A pipe crawler is pulled back by its tether with up to 1,000 N, from straight behind to 80 degrees upward, and this bracket passes the pull from a swivelling tether block to the hull. The hull's flat rear face has four M5 threads: counted from the face's centre, three lie 14.5 mm below it, at the middle and 26 mm to each side, and one 14.5 mm above. A removable 10 mm cross pin lies 30 mm behind the face and 5 mm above the centre; the block's tongue on it is 17.4 mm wide and needs a metal stop 16 mm ahead of the pin, and an M8 index plunger from above must lock the pin 27 mm to the left. It works under sewage; 200 a year.

A pull straight back acts 5 mm above the centre, so the single upper screw takes the most: 1,000 x 19.5 / 29 = 672 N. An upward pull acts 30 mm behind the hull and tries to peel off the bracket's lower edge; the backward part of a slanting pull, 16 mm below the upper edge, adds to this. The worst is near 62 degrees: 1,000 N x (30 mm x sin 62 + 16 mm x cos 62) = 34 N m, which over 35.5 mm is 958 N, shared by the three lower screws at about 320 N each.

One piece of 6061-T6 is milled with a 14 mm back plate and two ears. The plate's rear face is the tongue's stop. The ears stand 18 mm apart and are 26 mm thick each, which gives the pin long bearings and leaves room for the plunger's thread in the left one.

The ears end 8 mm below the centre, so a key reaches the lower screws under them; the upper screw lies between them. All heads are sunk 6 mm into the plate, clear of the tongue. The pin's hole is bored through both ears at once. An M4 thread on the right side takes the pin's lanyard.

The model, in FreeCAD:

```python
"""Tail bracket. x points forward, y to the left and z up; the centre of the hull's rear face lies at x = -170, y = 0, z = 0."""

import FreeCAD as App
import Part
from FreeCAD import Vector

HULL_REAR = -170
PIN_D = 10
TAIL_PIN, TAIL_FACE, TAIL_EAR_Y, PLUNGER_Y = (-200, 5), -184, 9, 27
LANYARD_SCREW = (-177, 5)
TAIL_HALF, TAIL_SCREWS = 35, [(-26, -14.5), (0, -14.5), (26, -14.5), (0, 14.5)]
PITCH = {2: 0.4, 2.5: 0.45, 3: 0.5, 4: 0.7, 5: 0.8, 6: 1, 8: 1.25}


def drill(shape, places, inward, *steps, lead=0):
    """Stepped holes, (diameter, depth) from the mouth inward; lead chamfers the mouth."""
    for place in places:
        for d, depth in steps:
            shape = shape.cut(Part.makeCylinder(d / 2, depth, place, inward))
        if lead:
            r = steps[0][0] / 2
            shape = shape.cut(Part.makeCone(r + lead, r, lead, place, inward))
    return shape


def tap(shape, places, inward, size, depth):
    """Blind threads; the core hole goes two pitches deeper."""
    return drill(shape, places, inward, (size, depth), (size - PITCH[size], depth + 2 * PITCH[size]))


x, z = TAIL_PIN

plate = Part.makeBox(HULL_REAR - TAIL_FACE, 2 * TAIL_HALF, 42, Vector(TAIL_FACE, -TAIL_HALF, -21))
lower_edges = [e for e in plate.Edges
               if abs(e.CenterOfMass.z + 21) < 0.01 and abs(abs(e.CenterOfMass.y) - TAIL_HALF) < 0.01]
plate = plate.makeFillet(3, lower_edges)

ears = []
for y in (-TAIL_HALF, TAIL_EAR_Y):
    corners = [(TAIL_FACE, -8), (TAIL_FACE, 21), (x - 10, 21), (x - 14, 17), (x - 14, -4), (x - 10, -8)]
    points = [Vector(u, y, v) for u, v in corners]
    profile = Part.Face(Part.makePolygon(points + points[:1]))
    ears.append(profile.extrude(Vector(0, TAIL_HALF - TAIL_EAR_Y, 0)))

bracket = plate.multiFuse(ears).removeSplitter()
bracket = drill(bracket, [Vector(TAIL_FACE, u, v) for u, v in TAIL_SCREWS], Vector(1, 0, 0), (9, 6), (5.5, 14))
bracket = drill(bracket, [Vector(x, -TAIL_HALF, z)], Vector(0, 1, 0), (PIN_D, 2 * TAIL_HALF), lead=0.5)
bracket = drill(bracket, [Vector(x, PLUNGER_Y, 21)], Vector(0, 0, -1), (8, 21 - z))
bracket = tap(bracket, [Vector(LANYARD_SCREW[0], -TAIL_HALF, LANYARD_SCREW[1])], Vector(0, 1, 0), 4, 8)

result = bracket
Part.show(result)
```
